Two tubes form a V-shaped flap that swings on a third tube, the ridge. One piece must carry both tubes and serve as their hinge.

Datum: the middle of the ridge's axis, x along the axis, y square out from it, in the flap's plane.

- Ridge: mouths at x = ±16 mm. Inside lie two silicone sleeves of 0.3 mm bore, from 11.5 to 15.5 mm on each side. The piece turns in them, tightly enough to hold the flap's weight, under 0.1 N mm.
- Flap tubes: 32 mm long, bore 1.7 mm. Their axes run from (±17.8, 3.0) to (±0.85, 30.1), at 58° to the ridge. They must sit fast on the piece.
- Side tubes: two start beside each mouth, at 60° to the ridge, in planes 144.7° either way from the flap's middle position. Their axes meet the ridge's at x = ±17.75 mm, and the tubes begin 1.75 mm from there. All tubes are 2 mm in outside diameter.
- The flap must swing 126° each way and must not slide off along the ridge.
- It is fitted by hand, once, from both mouths.
- Dry room; 60 a year.

One bent wire can be hinge pin and frame at once. I use 0.4 mm stainless wire: it stretches the sleeves' 0.3 mm bore by a third, and that grip gives the friction that holds the flap.

The ends lie on the ridge's axis and stop 2 mm apart, so each runs 15 mm into its mouth and right through its sleeve. At x = 18 mm, 2 mm past the mouth, the wire turns square out. These cranks keep the flap from sliding off either way. After 2.1 mm it bends again into a leg at 58°, and the legs meet in a rounded tip at y = 30.5 mm. Each leg lies along the inner wall of its tube's bore, 0.63 mm off the axis, held there with a little epoxy.

The wire must be soft. The flap's tubes can't pass the finished cranks, so these are opened to thread them. The V is then spread to bring the ends into the ridge, and all is bent back by hand. Whether the tight bends bear this is to be tested. All five bends lie in one plane with the same 0.5 mm radius, so a simple wire former makes them with one pin.

The swing decides how far out the flap's tubes stand. At the places given in the brief, their feet would meet the side tubes at about 117°, 9° short of the 126° asked. So the wire carries them 0.6 mm further out, from (±17.8, 3.6) to (±0.85, 30.7), and at 126° the tubes clear each other by 0.1 mm. Cranks only 1.6 mm past the mouths would strike the side tubes too, at about 120°; at 2 mm they clear them by 0.2 mm. A gap of 0.1 mm is little for a wire bent back by hand, and it is there only while the flap stands in the middle: the cranks let it shift 1.8 mm either way along the ridge, and 0.15 mm uses the gap up. So each flap is centred once fitted and swung to both ends, and its cranks are corrected if a tube touches. A flap that is pushed aside later must be centred again for its full swing.

The part in CadQuery (millimetres):

```python
"""Flap wire. Its two ends lie on X, the axis of the ridge."""

import math
import cadquery as cq

STRUT_LENGTH = 32
STRUT_BORE = 1.7
FLAP_SLANT = 58  # of its struts to the ridge
FLAP_LIFT = 3.6  # of their feet from the ridge's axis, to clear the side tubes at full swing
FLAP_TIP_GAP = 0.85  # from each strut's tip to the flap's middle
FLAP_WIRE_D = 0.4
FLAP_WIRE_BEND = 0.5
FLAP_WIRE_GAP = 2  # between its ends
FLAP_WIRE_CRANK = 2  # past the ridge's mouth, where it turns square out, clear of the side tubes, and so can't slide off
BOND_GAP = 0.02  # from the wire to the wall of a strut's bore


def polar(degrees, length=1):
    angle = math.radians(degrees)
    return cq.Vector(length * math.cos(angle), length * math.sin(angle))


FLAP_TIP = cq.Vector(FLAP_TIP_GAP, FLAP_LIFT + polar(FLAP_SLANT, STRUT_LENGTH).y)
FLAP_RUN = FLAP_TIP + polar(-FLAP_SLANT - 90, (STRUT_BORE - FLAP_WIRE_D) / 2 - BOND_GAP)  # the wire lies along the struts' inner walls
FLAP_APEX = FLAP_RUN.y + FLAP_RUN.x * math.tan(math.radians(FLAP_SLANT))
FLAP_CORNER = STRUT_LENGTH / 2 + FLAP_WIRE_CRANK
FLAP_KNEE = FLAP_APEX - FLAP_CORNER * math.tan(math.radians(FLAP_SLANT))

half = [(FLAP_WIRE_GAP / 2, 0), (FLAP_CORNER, 0), (FLAP_CORNER, FLAP_KNEE)]
way = cq.Wire.makePolygon(
    [*half, (0, FLAP_APEX), *((-x, y) for x, y in reversed(half))]
).fillet(FLAP_WIRE_BEND)
wire = (
    cq.Workplane("YZ", origin=(FLAP_WIRE_GAP / 2, 0, 0))
    .circle(FLAP_WIRE_D / 2)
    .sweep(way)
)

result = wire
```
